In a vapour soldering machine, a cool chamber lies in front of a deeper tank of boiling inert fluid at 240 °C. This part is the chamber's floor and the tank's front wall.

Positions: x from the middle, y from the cabinet's front, z from the ground.
- Side walls at x = ±210; front wall's inner face at y = 62.
- Floor surface at z = 567; tank's inner face at y = 500, down to the tank floor at z = 370.
- Air collars, 120 mm outside, at (±66, 180); a cable collar, 30 mm outside, at (0, 255).
- M5 studs of a duct at (±153, 100) and (±153, 266). A rubber gasket under the duct's foot seals round them. The duct weighs 250 N and overhangs to the rear, with its centre of mass at y = 390.
- Sockets with 16 mm spigots: in the floor at (60, 400), in the tank face at x = -60, z = 440.
- All joints tight; dripping fluid must get back to the tank.
- Yearly need: 25.

Floor and tank front are one sheet with a single fold, so there is no weld along the edge where fluid runs back. The fold is rounded, 4 mm outside, and drips pass over it into the tank. On a level machine the floor would be level too, and fluid would stay in every dip that welding leaves in the sheet. A sloping sheet would tilt the duct against its neighbours, so I have the whole machine set up with its front feet 10 mm higher than the rear ones, which are 1250 mm behind them: over its 438 mm the floor then falls 438 × 10 / 1250 = 3.5 mm toward the tank. The feet can be screwed out by 18 mm.

This fall empties a dip whose rear side rises by less than 0.8 mm in 100 mm. Water poured on the welded floor at the same tilt shows any steeper dip, which is hammered flat before passivation.

The tank tilts too. Its fluid stands 400 × 10 / 1250 = 3.2 mm higher at the sight glass, 400 mm behind the tank's middle, and 217 × 10 / 1250 = 1.7 mm higher at the level switch, 217 mm behind it. The tank's designer is asked to raise each by as much.

The material is 2 mm stainless steel 304, which bears 240 °C, doesn't rust and can be TIG welded tight to the walls. It is laser-cut, and passivated after welding.

The collar holes are 0.3 mm larger than the collars, close enough to weld without much filler. The two large holes leave a bridge of 11.7 mm between them. The overhanging duct pulls its front studs up with 250 × 124 / 166 = 187 N and presses down at the rear ones with 437 N. Both enter at x = ±153, within 57 mm of the welded side edges. Its studs pass through 6 mm holes. Both socket holes are 16.2 mm.

The part in CadQuery (millimetres):

```python
"""Chamber floor. It is drawn level: the machine's front feet, set 10 higher than the rear ones, give it its fall."""

import cadquery as cq

SIDES = (-1, 1)
WALL = 2
INSIDE_X = 210
FRONT_Y = 60
TANK_Y = 500
TANK_Z = 370
CHAMBER_Z = 567
SOCKET_SPIGOT = 16
VAPOUR_AT = (-60, 440)
RETURN_AT = (60, 400)
DUCT_STUD_X = 153
FOOT_STUDS_Y = (100, 266)
FAN_X = 66
FAN_Y = 180
FAN_COLLAR_D = 120
LEAD_COLLAR_D = 30
LEAD_COLLAR_Y = 255

FOOT_STUD_SPOTS = [(side * DUCT_STUD_X, y) for side in SIDES for y in FOOT_STUDS_Y]
FAN_SPOTS = [(side * FAN_X, FAN_Y) for side in SIDES]

under = CHAMBER_Z - WALL
bend_y, bend_z = TANK_Y - 2 * WALL, CHAMBER_Z - 2 * WALL

# The sheet is bent at one thickness inside.
floor = (
    cq.Workplane("YZ")
    .moveTo(FRONT_Y + WALL, under)
    .lineTo(bend_y, under)
    .tangentArcPoint((TANK_Y - WALL, bend_z), relative=False)
    .lineTo(TANK_Y - WALL, TANK_Z)
    .lineTo(TANK_Y, TANK_Z)
    .lineTo(TANK_Y, bend_z)
    .tangentArcPoint((bend_y, CHAMBER_Z), relative=False)
    .lineTo(FRONT_Y + WALL, CHAMBER_Z)
    .close()
    .extrude(INSIDE_X, both=True)
)

floor_holes = (
    cq.Workplane("XY", origin=(0, 0, under))
    .pushPoints(FAN_SPOTS)
    .circle(FAN_COLLAR_D / 2 + 0.15)
    .pushPoints([(0, LEAD_COLLAR_Y)])
    .circle(LEAD_COLLAR_D / 2 + 0.15)
    .pushPoints(FOOT_STUD_SPOTS)
    .circle(3)
    .pushPoints([RETURN_AT])
    .circle(SOCKET_SPIGOT / 2 + 0.1)
    .extrude(WALL)
)

vapour_hole = (
    cq.Workplane("XZ", origin=(0, TANK_Y, 0))
    .pushPoints([VAPOUR_AT])
    .circle(SOCKET_SPIGOT / 2 + 0.1)
    .extrude(WALL)
)

result = floor.cut(floor_holes).cut(vapour_hole)
```
